- This cap closes the lower end of a tapping arm's elbow swivel. It stops the arm from being lifted out of its housing and lets a mains cord enter the hollow shaft.
- Datum: the shaft's end face, level with the housing's end.
- Shaft: 30 mm outside, 10 mm bore, three M4 threads on a 21 mm circle.
- Bearing: a needle bearing with its own seals. The inner ring (30 × 35) starts 2.5 inside the datum and must be held. The outer ring (47 outside) starts 3 inside and must stay free.
- Housing: a recess of 52.5 mm diameter, 2 deep. It turns against the cap.
- Cord: 7 mm, and it does not turn with the shaft. It runs in a flanged nylon bush, 8 × 10 × 6 with a 14 × 1 flange. A stop crimped on the cord pulls on that flange.
- Load: a 200 N upward hand force.
- Oil and chips from outside; 300 a year.

Every face that matters is round and concentric, so the cap is turned from both sides in free-cutting steel, then drilled, countersunk and plated.

Three heights do the work. The middle sits on the shaft's end. A ring reaches 2.5 mm further and holds the bearing's inner ring, while staying 0.5 mm off the outer one. The 50 mm rim ends 1.7 mm inside the datum, 0.3 mm short of the recess floor. It runs free, yet catches the housing if someone lifts the arm.

A 10 mm centre hole takes the bush. Its flange lies in a seat 14.5 mm wide and 1 deep on the inside, so a pull on the cord cannot draw it out. Countersunk M4 screws keep the outer face flush.

The model, in build123d:

```python
"""Cord cap. The elbow's end cap, with a hole for the cord's bush and a seat for its flange."""

from functools import cache
from build123d import *

LEAD_IN = 0.5
CLEARANCE = {3: 3.4, 4: 4.5, 5: 5.5, 6: 6.6, 8: 9}
NEEDLE_INNER_W = 18
NEEDLE_OUTER_W = 17
BUSH_WALL = 1
WASHER_SEAT = 2
BEARING_IN = 3
INNER_RING_IN = BEARING_IN - (NEEDLE_INNER_W - NEEDLE_OUTER_W) / 2
CAP_D, CAP_H = 50, 6
CAP_GAP, CAP_RING_D, CAP_PILOT = 0.3, 46, 30.1
CAP_PCD = 21
CAP_SCREW = 4
CAP_SCREWS = 3
CORD_WAY_D = 10
CORD_FLANGE_SEAT_D = 14.5
UP = (Align.CENTER, Align.CENTER, Align.MIN)
OVER = Rot(180, 0, 0)


def half_section(*points):
    """A sketch of (radius, z) points, to be revolved about z."""
    with BuildSketch(Plane.XZ) as section:
        Polygon(*points, align=None)
    return section.sketch


def disc(d, bottom, top, mode=Mode.ADD):
    with Locations((0, 0, bottom)):
        Cylinder(d / 2, top - bottom, align=UP, mode=mode)


def rims(builder, d, *heights):
    """The circular edges of that diameter at those heights."""
    return [e for e in builder.edges().filter_by(GeomType.CIRCLE) if abs(2 * e.radius - d) < 1e-3 and any(abs(e.arc_center.Z - z) < 1e-3 for z in heights)]


def sink(*points):
    """Cuts a hole of that half section below each current location."""
    with BuildPart() as cutter:
        revolve(half_section(*points), Axis.Z)
    add(cutter.part, mode=Mode.SUBTRACT)


def seat(d, depth, lead_in=LEAD_IN):
    """A flat-bottomed fitting bore with its lead-in."""
    sink((0, 0), (d / 2 + lead_in, 0), (d / 2, -lead_in), (d / 2, -depth), (0, -depth))


@cache
def make_end_cap():
    """z = 0 lies on the shaft's end, and z points out of the housing, which is down on the arm; the ring at negative z bears on the bearing's inner ring and stands just off the outer one, and the rim keeps the housing on."""
    with BuildPart() as cap:
        disc(CAP_D, CAP_GAP - WASHER_SEAT, CAP_H)
        disc(CAP_RING_D, -INNER_RING_IN, 0)
        with Locations(Pos(0, 0, -INNER_RING_IN) * OVER):
            seat(CAP_PILOT, INNER_RING_IN)
        chamfer(rims(cap, CAP_D, CAP_H), LEAD_IN)
        with Locations((0, 0, CAP_H)), PolarLocations(CAP_PCD / 2, CAP_SCREWS):
            CounterSinkHole(CLEARANCE[CAP_SCREW] / 2, 1.12 * CAP_SCREW, counter_sink_angle=90)
    return cap.part


with BuildPart() as cap:
    add(make_end_cap())
    disc(CORD_WAY_D, 0, CAP_H, Mode.SUBTRACT)
    disc(CORD_FLANGE_SEAT_D, 0, BUSH_WALL, Mode.SUBTRACT)

result = cap.part
```
